- Replaceable guard on each wide side of a sheet clamp, where stray panel edges strike. It also keeps two loose cross pins and a slider in place.
- Datum: middle of the clamp body's top edge, Y down the face. The body is 57 mm wide; above Y 17 its sides slope in by 30 degrees to a rounded top.
- M6 x 12 cap screws, heads 10 mm, at (−18.5, 22), (−18.5, 48) and (18.5, 22), mirrored on the other side. The threaded wall is 10.5 mm thick, and jaws move right behind it.
- To be covered: a 10 mm pin hole at Y 16.5, and a slot 12 mm wide from Y 23.5 to 81.
- To be left free: an air fitting about 16 mm across at (19, 103), and a bracket from Y 114 down.
- Rubber pads on the swinging jaws stand 2 mm out past the face. They pass the guard's top corners 32.6 mm from the pin hole's centre, and land on the body's sides between Y 32 and 55.
- Users want to shift the guard in height.
- Oil mist and scale; 1,600 a year.

Sharp sheet edges call for a hard face, and easy replacement for a flat, cheap one. The plate is laser cut from 3 mm C45, hardened and blackened. With 3 mm under the head, the 12 mm screw enters the wall by 9 mm and stops 1.5 mm short of its inner face.

It is 56 mm wide, just inside the body's sides. The middle is solid, so it closes the slot and pin hole. Two slots, 6.6 mm wide with 46 mm between end centres, take the three screws and let the plate move up. The slots allow 20 mm, but the jaws' pads only 10: there they clear the top corners by 1 mm, and from about 12 mm up they strike them. The slots' lower ends must therefore move up from Y 68 to Y 58: 36 mm between end centres, 26 from screw to screw and 10 of shift, stops the plate in time. Until then the clamp's instructions must give 10 mm as the limit.

Below 72.5 mm the outline narrows to a rounded point at about 105 mm. A square end would cover the air port; the sloping edge passes 11 mm from the port's centre and leaves room for the fitting. The top corners have a 17 mm radius, and stand up to 1.8 mm past the body's sloping sides there.

The part in FreeCAD (millimetres):

```python
"""Impact plate. Its top edge lies at y = 0 and y runs up, so the brief's Y is negative here; the back lies at z = 0."""

import FreeCAD as App
import Part
from FreeCAD import Vector

BODY_H = 160
PLATE_SCREW_X = 18.5
PLATE_SCREW_Z = 138
M6_CLEAR = 6.6
PLATE_W, PLATE_T, PLATE_TOP_R = 56, 3, 17
PLATE_SHOULDER, PLATE_POINT, PLATE_SHOULDER_R, PLATE_POINT_R = 72.5, 110, 10, 8
PLATE_TRAVEL = 46  # between the slots' end centres: 26 from screw to screw and 20 of shift, of which the pads on the jaws allow 10


def corner_at(shape, x, y):
    point = Vector(x, y, PLATE_T / 2)
    return min(shape.Edges, key=lambda e: e.CenterOfMass.distanceToPoint(point))


def slot(x, top, bottom, r):
    a, b = Vector(x + r, top, 0), Vector(x - r, top, 0)
    c, d = Vector(x - r, bottom, 0), Vector(x + r, bottom, 0)
    outline = Part.Wire([
        Part.Arc(a, Vector(x, top + r, 0), b).toShape(),
        Part.LineSegment(b, c).toShape(),
        Part.Arc(c, Vector(x, bottom - r, 0), d).toShape(),
        Part.LineSegment(d, a).toShape(),
    ])
    return Part.Face(outline).extrude(Vector(0, 0, PLATE_T))


half = PLATE_W / 2
shield = Part.makePolygon([
    Vector(half, 0, 0),
    Vector(-half, 0, 0),
    Vector(-half, -PLATE_SHOULDER, 0),
    Vector(0, -PLATE_POINT, 0),
    Vector(half, -PLATE_SHOULDER, 0),
    Vector(half, 0, 0),
])
plate = Part.Face(shield).extrude(Vector(0, 0, PLATE_T))
plate = plate.makeFillet(PLATE_TOP_R, [corner_at(plate, x, 0) for x in (-half, half)])
plate = plate.makeFillet(PLATE_SHOULDER_R, [corner_at(plate, x, -PLATE_SHOULDER) for x in (-half, half)])
plate = plate.makeFillet(PLATE_POINT_R, [corner_at(plate, 0, -PLATE_POINT)])

slot_top = PLATE_SCREW_Z - BODY_H
for x in (-PLATE_SCREW_X, PLATE_SCREW_X):
    plate = plate.cut(slot(x, slot_top, slot_top - PLATE_TRAVEL, M6_CLEAR / 2))

result = plate
Part.show(result)
```
